An air-cooled engine under a closed hood draws cold air from below the deck through a sheet-metal duct, and this is the duct's wall towards the engine. With the deck's top under the crank axis as datum, the engine's blower is centred 125 mm up; it has a flat ring 190 mm across, 2 mm from this wall, and air holes within a 156 mm circle. Three openings in the deck, 288 mm long in all and 94 mm wide, feed the duct from below, and a wrapper and a back wall will follow this wall's outline. To tension belts the engine slides 13 mm either way along the wall; it shakes at 60 Hz, and 300 walls are needed a year.

The wall only has to keep hot hood air out of the intake, so it is 1.2 mm DC01, laser-cut flat and welded to the deck and the wrapper. It is 296 mm wide, which spans the deck's openings with 4 mm at each end. The top is a half circle of 148 mm radius, 240 mm up, so that the wrapper is one strip rolled without corners.

The mouth is 175 mm across, centred on the blower. Its area of 24,000 mm² about equals that of the deck's openings, 25,800 mm², so neither throttles the other. With the engine in mid slide it clears the air holes by 9.5 mm, and the blower's ring overlaps it by 7.5 mm all round. At either end of the slide the wall covers up to 3.5 mm of the outermost holes, a crescent up to 5.5 mm wide opens opposite, and some warm air leaks in there. I accept that rather than add a seal that rubs.

The model, in CadQuery:

```python
"""Duct face."""

import cadquery as cq

DECK_Z = 405
SKIN = 1.2
ENGINE_PLATE_T = 5
CRANK_H = 120
ENGINE_Z = DECK_Z + ENGINE_PLATE_T + CRANK_H
DUCT_HALF = 148
DUCT_HIGH = 240
DUCT_MOUTH = 175

result = (
    cq.Workplane("XY")
    .moveTo(-DUCT_HALF, 0)
    .lineTo(-DUCT_HALF, DUCT_HIGH - DUCT_HALF)
    .threePointArc((0, DUCT_HIGH), (DUCT_HALF, DUCT_HIGH - DUCT_HALF))
    .lineTo(DUCT_HALF, 0)
    .close()
    .moveTo(0, ENGINE_Z - DECK_Z)
    .circle(DUCT_MOUTH / 2)
    .extrude(SKIN)
)
```
